A carton clamp on a robot presses each box against this part with up to 1,870 N. Measured down from the top of the clamp's two lower rails, which are 40 mm square tubes 400 mm apart on centres with a cross rail of the same tube between their ends, a 320 × 50 mm rubber pad is centred 189 mm down on the front face, and two guide shafts arrive 72 mm down, 80 mm to each side of the middle, each with a Ø20 mm spigot and a Ø25 mm shoulder. The shafts must stay in line with a plate at the other end of the frame. The arm carries the clamp's whole mass, and 1,000 are made a year.

The pad pushes far below the rails, so the jaw is a plate in bending. I cut it from 8 mm S235, 440 × 220 mm, which covers both rail ends and the cross rail for welding, and reaches 6 mm below the pad.

Three windows, 64 mm high, take off 1.1 kg. The 60 mm webs between them stand under the shafts. Just below the windows' rounded top corners 160 mm of steel remains: 1,870 N × 91 mm gives 100 MPa. In 6 mm plate it would be 177 MPa, too near the yield point of 235 for a load that comes with every carton.

Welding pulls the frame, so the two Ø20 mm holes are reamed afterwards, in line with the far plate. The shafts' shoulders then seat on the jaw's flat front face.

The part in build123d (millimetres):

```python
"""Fixed jaw. y points up, and the top of the lower rails is at y = -250; the front face, which takes the pad, is at z = 0."""

import math
from build123d import *

def polar(r, angle, about=(0, 0)): return (about[0] + r * math.cos(math.radians(angle)), about[1] + r * math.sin(math.radians(angle)))


def corners(w, h, *r): return tuple((i * w / 2, j * h / 2, *r) for i, j in ((1, -1), (1, 1), (-1, 1), (-1, -1)))


def panel(w, h, r): return corners(w - 2 * r, h - 2 * r, r)


HAND_TUBE = 40
HAND_X = 200
JAW_THICK = 8
HAND_SILL = -250
HAND_BOTTOM = -470
SHAFT_SPIGOT = 20
SHAFT_AT = ((-80, -322), (80, -322))


def tangents(circles, grow=0):
    """A taut band round circles (u, v, r), anticlockwise; r < 0 lies outside it. For each: centre, radius, and the angles at which the band meets and leaves it."""
    if sum(a[0] * b[1] - b[0] * a[1] for a, b in zip(circles, (*circles[1:], circles[0]))) < -1e-6:
        circles = circles[::-1]
    leaves = [math.degrees(math.atan2(b[1] - a[1], b[0] - a[0]) - math.acos((a[2] - b[2]) / math.dist(a[:2], b[:2]))) for a, b in zip(circles, (*circles[1:], circles[0]))]
    return [(c[:2], c[2] + grow, leaves[k - 1], leaves[k - 1] + (leaves[k] - leaves[k - 1]) % (360 if c[2] > 0 else -360)) for k, c in enumerate(circles)]


def outline(circles, grow=0):
    """The face inside that band."""
    if len(circles) == 1:
        return Face(Wire.make_circle(circles[0][2] + grow, Plane(circles[0][:2])))
    arcs = [Edge.make_three_point_arc(*(polar(r, angle, centre) for angle in (a, (a + b) / 2, b))) for centre, r, a, b in tangents(circles, grow)]
    return Face(Wire([edge for a, b in zip(arcs, arcs[1:] + arcs[:1]) for edge in (a, Edge.make_line(a @ 1, b @ 0))]))


def plate(circles, thick, windows=(), holes=()):
    """A flat piece on z = 0, with windows (centre, outline) and holes right through."""
    with BuildPart() as part:
        with BuildSketch():
            add(outline(circles))
            for centre, window in windows:
                add(Pos(*centre) * outline(window), mode=Mode.SUBTRACT)
            for d, points in holes:
                with Locations(*points):
                    Circle(d / 2, mode=Mode.SUBTRACT)
        extrude(amount=thick)
    return part.part


def shifted(points, by): return tuple((u + by[0], v + by[1], *rest) for u, v, *rest in points)


HAND_WIDTH = 2 * HAND_X + HAND_TUBE

windows = [((x, -372), panel(w, 64, 8)) for x, w in ((-155, 90), (0, 100), (155, 90))]

result = plate(shifted(panel(HAND_WIDTH, HAND_SILL - HAND_BOTTOM, 6), (0, (HAND_SILL + HAND_BOTTOM) / 2)), JAW_THICK, windows, [(SHAFT_SPIGOT, SHAFT_AT)])
```
